A robot thumb swings about an upright axis, and this part (200 a year) holds the upper bearing and ties the swivel to the palm frame; y runs from that axis back into the palm, z up from the bench. It sits on a gear housing at z = 40 with a 16.4 mm bore and M2 threads at (x, y) = (−6.7, 10.4), (−2.6, 12.6) and (−6.7, 14.9), and holds a 7 × 14 mm ball bearing from z = 40.2 to 43.7; the frame's face is at y = 39.8, with two M3 screws in 4.5 mm hollow dowels at x = −2, z = 28.8 and 36.2, and finger motors hang above z = 40 on the way. The swivel's own 12 mm motor lies beside the arm, along y at x = 10 and z = 34 from y = 12.5 back, and the thumb's 2.2 mm cable rises between the two. Over this part turns a hub of 10 mm radius, underside at z = 45, with a 9 mm neck down to the bearing and a groove 3 mm wide and 1.8 mm deep at 7 mm radius for a stop over 100°; the bearing sees 315 N, and the frame joint 2.9 N m in its face.

The thumb's load should go straight from bearing to frame, so seat and arm are one piece, milled from 6061 and anodised.

A pilot of 16.36 mm drops into the housing's bore and centres the upper bearing over the lower parts. The bearing slides into a 14.01 mm seat from below, and a lip above it covers the balls.

The arm must pass under the finger motors, so it drops below the seat and runs back between z = 25.4 and 39.6. Its 14.2 mm height gives room for two dowels 7.4 mm apart. They take the 2.9 N m by shape: 2.9 ÷ 0.0074 = 390 N each, or on average 390 ÷ (4.5 × 2.5) = 35 MPa over the 2.5 mm on which they bear in this part. The M3 screws only clamp. Both seats are reamed in one set-up, to a position of 0.01 mm.

A 2.5 mm stud on top runs in the hub's 3 mm groove. The 0.25 mm on each side is 2° at 7 mm radius, so the stop lies just past the working range.

The model, in build123d:

```python
"""Swivel support."""

import math
from collections import namedtuple
from build123d import *

X, Y, Z = Vector(1, 0, 0), Vector(0, 1, 0), Vector(0, 0, 1)
Bore = namedtuple("Bore", "at way d depth kind lead_in pitch", defaults=("drill", 0, None))
PITCH = {1.6: 0.35, 2: 0.4, 2.5: 0.45, 3: 0.5, 4: 0.7, 8: 0.5, 9: 0.5}


def blind_seat(at, way, d, depth, pilot):
    """A reamed seat, and its drilled pilot, which runs on past the reamer."""
    return [Bore(at, way, d, depth, "ream", 0.2), Bore(Vector(at) + way * depth, way, pilot, 0.55, "pilot")]


PRESS = 0.02
SUPPORT_Z = 40
SUPPORT_TOP = 43.5
SUPPORT_STEP = 46
SUPPORT_RIDGE = 49.3
BLOCK_R = 9.5
BLOCK_SIDE = 16
BLOCK_FACE = 12.5
BLOCK_TAIL = 17.3
MOTOR_ROOM = 0.4  # over the swivel's motor
WHEEL_ROOM_D = 16.4
SWIVEL_BEARING_D, SWIVEL_BEARING_W, SWIVEL_BEARING_Z = 14, 3.5, (27.3, 40.2)
SWIVEL_SEAT_D = SWIVEL_BEARING_D + 0.01  # H7: the outer rings slide in, and only the inner ones are tight
INNER_SHOULDER_D, OUTER_SHOULDER_D, LIP_GAP = 9, 12.6, 0.2  # a lip covers each bearing's balls, and keeps the grease in
UPPER_BOSS_D = 16.6
UPPER_BOSS_Z = 44.7
SUPPORT_PILOT_Z = 38.7
STOP_R = 7
STOP_D = 2.5
STOP_TOP = 46.5
BLOCK_SCREWS = [(-6.7, 10.4), (-2.6, 12.6), (-6.7, 14.9)]  # all clear of the yoke
ARM_BOTTOM = 25.4
ARM_TOP = 39.6
ARM_LEFT = -5.6
ARM_RIGHT = 1.6
ARM_WAIST = 0.5
ARM_END = 39.8
ARM_SCREWS = [((ARM_LEFT + ARM_RIGHT) / 2, (ARM_BOTTOM + ARM_TOP) / 2 + side * 3.7) for side in (-1, 1)]
DOWEL_D = 4.5
DOWEL_SINK = 3
YOKE_R = 10


def upward(edges):
    face = Face(Wire(edges))
    return face if face.normal_at().Z > 0 else -face


def outline(corners):
    """A face through corners (u, v), or (u, v, radius) where the corner is rounded."""
    spots, runs = [Vector(c[0], c[1]) for c in corners], []
    for k, corner in enumerate(corners):
        here = spots[k]
        back, on = (spots[k - 1] - here).normalized(), (spots[(k + 1) % len(spots)] - here).normalized()
        if len(corner) == 2:
            runs.append([here])
            continue
        radius, half = corner[2], math.acos(back.dot(on)) / 2
        reach, bulge = radius / math.tan(half), radius / math.sin(half) - radius
        runs.append([here + back * reach, here + (back + on).normalized() * bulge, here + on * reach])
    return joined(runs)


def joined(runs):
    arcs = [Edge.make_three_point_arc(*run) for run in runs if len(run) == 3]
    return upward(arcs + [Edge.make_line(a[-1], b[0]) for a, b in zip(runs, runs[1:] + runs[:1]) if (a[-1] - b[0]).length > 1e-5])


def across(profile, width, x=0, mode=Mode.ADD):
    """Extrudes a side profile (y, z) along x."""
    return extrude(Plane.YZ.offset(x - width / 2) * profile, width, X, mode=mode)


def upright(profile, z0, z1, mode=Mode.ADD):
    """Extrudes a plan (x, y) from z0 to z1."""
    return extrude(Plane.XY.offset(z0) * profile, z1 - z0, Z, mode=mode)


def window(u0, v0, u1, v1, *radius):
    return outline([(u0, v0, *radius), (u1, v0, *radius), (u1, v1, *radius), (u0, v1, *radius)])


def disc(u, v, d):
    return Pos(u, v) * Face(Wire.make_circle(d / 2))


def pitch_of(bore):
    return bore.pitch or PITCH[bore.d]


def core_depth(bore):
    return bore.depth + 1.5 * pitch_of(bore) + 0.05


def drill(bores):
    tools = []
    for bore in bores:
        mouth, r = Plane(bore.at, z_dir=bore.way), bore.d / 2
        tools.append(Solid.make_cone(r, r - bore.depth, bore.depth, mouth) if bore.kind == "sink" else Solid.make_cylinder(r, bore.depth, mouth))
        if bore.kind == "tap":
            tools.append(Solid.make_cylinder(r - pitch_of(bore) / 2, core_depth(bore), mouth))
        if bore.kind == "pilot":
            tools.append(Solid.make_cone(r, 0, 0.6 * r, mouth.offset(bore.depth)))
        if bore.lead_in:
            tools.append(Solid.make_cone(r + bore.lead_in, r - 0.1, bore.lead_in + 0.1, mouth))
    add(tools, mode=Mode.SUBTRACT)


def block_plan(*tail):
    return outline([(-BLOCK_R, -BLOCK_R, BLOCK_R), (BLOCK_SIDE, -BLOCK_R, BLOCK_R), *tail])


SUPPORT_SEAT, BEARING_TOP = SUPPORT_TOP - 2.1, SWIVEL_BEARING_Z[1] + SWIVEL_BEARING_W
SUPPORT_BORES = [
    Bore((0, 0, SUPPORT_PILOT_Z), Z, SWIVEL_SEAT_D, BEARING_TOP - SUPPORT_PILOT_Z, "bore", 0.3),
    Bore((0, 0, BEARING_TOP), Z, OUTER_SHOULDER_D, LIP_GAP, "flat"),
    Bore((0, 0, BEARING_TOP), Z, INNER_SHOULDER_D + 2 * LIP_GAP, UPPER_BOSS_Z - BEARING_TOP),
    *(Bore((x, y, SUPPORT_Z), Z, 2.2, SUPPORT_SEAT - SUPPORT_Z) for x, y in BLOCK_SCREWS),
    *(Bore((x, y, SUPPORT_RIDGE), -Z, 4, SUPPORT_RIDGE - SUPPORT_SEAT, "flat") for x, y in BLOCK_SCREWS),
    *(bore for x, z in ARM_SCREWS for bore in blind_seat((x, ARM_END, z), -Y, DOWEL_D - PRESS, DOWEL_SINK, DOWEL_D - 0.2)),
    *(Bore((x, ARM_END - DOWEL_SINK, z), -Y, 3, 6.5, "tap") for x, z in ARM_SCREWS),
]
SUPPORT_FACE, YOKE_ROOM = -2, YOKE_R + 1.6
SUPPORT_RAMP = (SUPPORT_FACE, SUPPORT_STEP), (22.5, SUPPORT_RIDGE)
ARM_START, ARM_BEND = BLOCK_TAIL + 0.3, 24
SUPPORT_REAR = [(BLOCK_SIDE, 27.4, 2), (4, 27.4, 3), (-1.5, ARM_BEND, 6), (-BLOCK_R, ARM_BEND)]
ARM = [(-BLOCK_R, ARM_START), (ARM_WAIST, ARM_START, 1), (ARM_WAIST, 30, 6), (ARM_RIGHT, 33, 3), (ARM_RIGHT, ARM_END), (ARM_LEFT, ARM_END),
       (ARM_LEFT, 28, 5.5), (-BLOCK_R, ARM_BEND)]  # the thumb's lead rises in its waist

with BuildPart() as support:
    upright(block_plan(*SUPPORT_REAR), SUPPORT_Z, SUPPORT_RIDGE)
    upright((outline(ARM) & block_plan(*SUPPORT_REAR)).face(), ARM_TOP, SUPPORT_Z)
    upright(outline(ARM), ARM_BOTTOM, ARM_TOP)
    upright(disc(0, 0, WHEEL_ROOM_D - 0.04), SUPPORT_PILOT_Z, SUPPORT_Z)
    upright(disc(0, 0, 2 * YOKE_ROOM), SUPPORT_TOP, 60, Mode.SUBTRACT)
    upright(outline([(-20, -20), (20, -20), (20, SUPPORT_FACE), (0, SUPPORT_FACE), (0, YOKE_ROOM), (-20, YOKE_ROOM)]), SUPPORT_TOP, 60, Mode.SUBTRACT)
    across(outline([*SUPPORT_RAMP, (SUPPORT_RAMP[1][0], 60), (SUPPORT_FACE, 60)]), 60, mode=Mode.SUBTRACT)
    upright(window(ARM_RIGHT, BLOCK_FACE - 0.5, 30, 60, 3.2), SUPPORT_Z, SUPPORT_Z + MOTOR_ROOM, Mode.SUBTRACT)
    upright(disc(0, 0, UPPER_BOSS_D), SUPPORT_TOP, UPPER_BOSS_Z)
    upright(disc(0, STOP_R, STOP_D), UPPER_BOSS_Z, STOP_TOP)
    drill(SUPPORT_BORES)

result = support.part
```
